Two position switches and their wiring sit beside the actuator column of a vacuum valve, and this cover protects them and carries the signal socket; 300 are needed a year. From the stem's axis and the housing's underside, it slides on sideways over a foot 10 mm thick that reaches x 45 and y ±30, past two screw heads at x 38.5, y ±22.5 that rise to 17.6 mm, and against a web whose front face is at y −17, with an M4 thread at x 40, 52 mm up; a plate closes the space above at 69 mm, and the valve's bonnet lies 1 mm below the housing's underside. The column is 52 mm across, with a 7.5 mm fillet on each side of the web. The wiring has a plug between switches and socket and needs room out to x 58, the socket has an M10 × 0.75 thread and faces away from the column with an M3 earthing screw 26.5 mm beside it, and the cover must come off without unsoldering anything.

Service decides the form: one piece, open towards the column, that slides off after a single M4 screw is undone. It is milled from 6061 and black anodised. Anodising insulates, so with the coat all over, the M3 screw would not reliably earth the socket. The M3 thread and the seat under the M4 screw's head are therefore masked before anodising, and the earth runs through both screws into the housing. The housing is anodised too, so its designer is asked to mask its M4 thread and the thread of its M5 earth screw.

Outside it is 60 mm deep, as the foot is, and 68 mm tall, 1 mm short of the plate above. Inside, a 34 mm wide cavity fits against the web's front face and runs out to x 60 for the wiring. A wider pocket, 20 mm high, lets the cover pass over the two screw heads. The cavity's corners are rounded so that a stout cutter can reach in.

The end wall is 6 mm thick, with a 2.5 mm recess that shelters the socket's base and leaves 3.5 mm for its thread. The M4 screw's head is sunk 3.5 mm into the side. A framed window lies over each foot screw.

The model, in CadQuery:

```python
"""Switch cover."""

import cadquery as cq

LID_D = 60
FOOT_T = 10
FOOT_X1 = 45
WEB_Y0 = -17
SIDE_SCREW_X = 40
COVER_SCREW_Z = 52
COVER_SCREW_SUNK = 3.5
COVER_X0, COVER_X1, COVER_H, COVER_BEVEL, COVER_WALL, COVER_ROOF = 20, 66, 68, (5, 10), 6, 4.5
NOSE_ROOM = (5, 22)  # depth and half width of the cover's relief for the column
PANEL_W, PANEL_Z0, PANEL_Z1, PANEL_STEP_Y, PANEL_DEPTH = 40, 5.5, 26, -4, 2.5
SOCKET_Y = -11.5
SOCKET_Z = 14
SOCKET_THREAD = 10
TAB_L = 26.5
PANEL_X, FOOT_ROOM_X, FOOT_ROOM_Z, FRAME_DEPTH = COVER_X1 - PANEL_DEPTH, FOOT_X1 + 0.2, FOOT_T + 0.1, 0.8


def block(x0, x1, y0, y1, z0, z1):
    return cq.Workplane("XY").box(x1 - x0, y1 - y0, z1 - z0, centered=False).translate((x0, y0, z0))


def cover_window(y0, y1):
    """The window over each foot screw."""
    z0 = FOOT_T - 3
    return block(FOOT_ROOM_X - 14, FOOT_ROOM_X, y0, y1, z0, z0 + 19).edges("|Y").fillet(3.3)


def cover_frame(y0, y1):
    """The shallow frame around the window."""
    z0 = FOOT_T - 3
    return block(FOOT_ROOM_X - 17, FOOT_ROOM_X, y0, y1, z0, z0 + 23).edges("|Y").fillet(2.3)


def cover_panels():
    """The two overlapping recesses of the socket's panel."""
    wide = block(PANEL_X, COVER_X1, -PANEL_W / 2, PANEL_W / 2, PANEL_Z0, PANEL_Z1)
    tall = block(PANEL_X, COVER_X1, PANEL_STEP_Y, PANEL_W / 2, -3, PANEL_Z0 + 6)
    return wide.edges("|X").fillet(2.3), tall.edges("|X").fillet(2.3)


def wire_room():
    top = COVER_H - COVER_ROOF
    room = block(0, COVER_X1 - COVER_WALL, WEB_Y0, -WEB_Y0, top - COVER_H, top)
    return room.edges("|X").fillet(5.5)


def head_room():
    # lets the cover slide over the foot screws
    room = block(0, FOOT_ROOM_X, -LID_D / 2 + 2, LID_D / 2 - 2, 0, FOOT_T + 10)
    return room.edges("|X").fillet(3.3)


cover = (
    cq.Workplane("XZ")
    .polyline([
        (COVER_X0, 0), (COVER_X1, 0), (COVER_X1, COVER_H - COVER_BEVEL[1]),
        (COVER_X1 - COVER_BEVEL[0], COVER_H), (COVER_X0, COVER_H),
    ])
    .close()
    .extrude(LID_D / 2, both=True)
    .cut(block(COVER_X0, FOOT_ROOM_X, -LID_D / 2, LID_D / 2, 0, FOOT_ROOM_Z))
    .cut(block(COVER_X0, COVER_X0 + NOSE_ROOM[0], -NOSE_ROOM[1], NOSE_ROOM[1], 0, COVER_H))
    .cut(block(COVER_X0, FOOT_ROOM_X, WEB_Y0, -WEB_Y0, 0, COVER_H))
    .cut(wire_room())
    .cut(head_room())
    .cut(cover_window(-LID_D / 2, LID_D / 2))
)
for side in (-1, 1):
    y = side * LID_D / 2
    cover = cover.cut(cover_frame(y - FRAME_DEPTH, y + FRAME_DEPTH))
for panel in cover_panels():
    cover = cover.cut(panel)

cover = (
    cover.copyWorkplane(cq.Workplane("YZ", origin=(PANEL_X, 0, 0)))
    .pushPoints([(SOCKET_Y, SOCKET_Z)])
    .hole(SOCKET_THREAD, COVER_WALL)  # M10 x 0.75
    .pushPoints([(SOCKET_Y + TAB_L, SOCKET_Z)])
    .hole(3, COVER_WALL)  # M3, thread masked from anodising: it earths the socket
)
cover = (
    cover.copyWorkplane(cq.Workplane("XZ", origin=(0, -LID_D / 2, 0)))
    .pushPoints([(SIDE_SCREW_X, COVER_SCREW_Z)])
    .cboreHole(4.5, 9, COVER_SCREW_SUNK, LID_D / 2)  # head's seat masked from anodising: it earths the cover
)

result = cover
```
